End caps are needed for the landing skids of a drone that charges on its port, 200 a year.

The skid is an aluminium tube, 22 mm outside and 19 mm bore. A metal contact sleeve is bonded round its end, flush with it, with a 22.4 mm bore and 26 mm outside. The sleeve carries up to 25.2 V and is insulated from the tube, and your cap will touch both. It must not bridge them.

The sleeve is also the foot. It has to stay the lowest and widest part, so that it meets the port's charging strip and centring bars first. The strip ends 43 mm beyond the tube's end.

The cap keeps water and sand out of the tube and must not snag on the port. It sees salt, sun and knocks, and is never taken off.

Because the cap touches both the live sleeve and the tube, it has to be an insulator. It is turned from black ABS rod, which needs no mould for 200 a year. Plain ABS turns brittle in the sun; the carbon black in the black rod keeps the damage to the surface.

The head is 24 mm across. It covers the tube's end and the joint inside the sleeve, yet stays 1 mm inside the sleeve's surface all round, so the sleeve still lands first. It stands out 8 mm, and a 3 mm radius keeps it from catching on the port.

An 18.6 mm spigot goes 12 mm into the tube and leaves 0.2 mm a side for adhesive. Its end tapers over 2 mm, so it starts easily and does not scrape the adhesive off. A 14 mm bore from the inner end saves weight. It leaves a 2.3 mm wall, 1.3 mm at the tip of the taper, and a closed end 2.5 mm thick.

The part in FreeCAD (millimetres):

```python
"""Skid plug."""

import FreeCAD as App
import Part
from FreeCAD import Vector

GLUE = 0.2  # a side
SKID_D = 22
SKID_WALL = 1.5
SKID_PLUG_D, SKID_PLUG_HEAD, SKID_PLUG_L, SKID_PLUG_BORE, SKID_PLUG_END = 24, 8, 12, 14, 2.5  # head's diameter and height, spigot's length, bore, closed end

SKID_PLUG_FIT = SKID_D - 2 * SKID_WALL - 2 * GLUE

head = Part.makeCylinder(SKID_PLUG_D / 2, SKID_PLUG_HEAD)
head = head.makeFillet(3, [e for e in head.Edges if e.CenterOfMass.z > SKID_PLUG_HEAD - 0.01])

spigot = Part.makeCylinder(SKID_PLUG_FIT / 2, SKID_PLUG_L - 2, Vector(0, 0, 2 - SKID_PLUG_L))
tip = Part.makeCone(SKID_PLUG_FIT / 2 - 1, SKID_PLUG_FIT / 2, 2, Vector(0, 0, -SKID_PLUG_L))
plug = head.multiFuse([spigot, tip]).removeSplitter()

bore = Part.makeCylinder(SKID_PLUG_BORE / 2, SKID_PLUG_L + SKID_PLUG_HEAD - SKID_PLUG_END, Vector(0, 0, -SKID_PLUG_L))
plug = plug.cut(bore)

result = plug
Part.show(result)
```
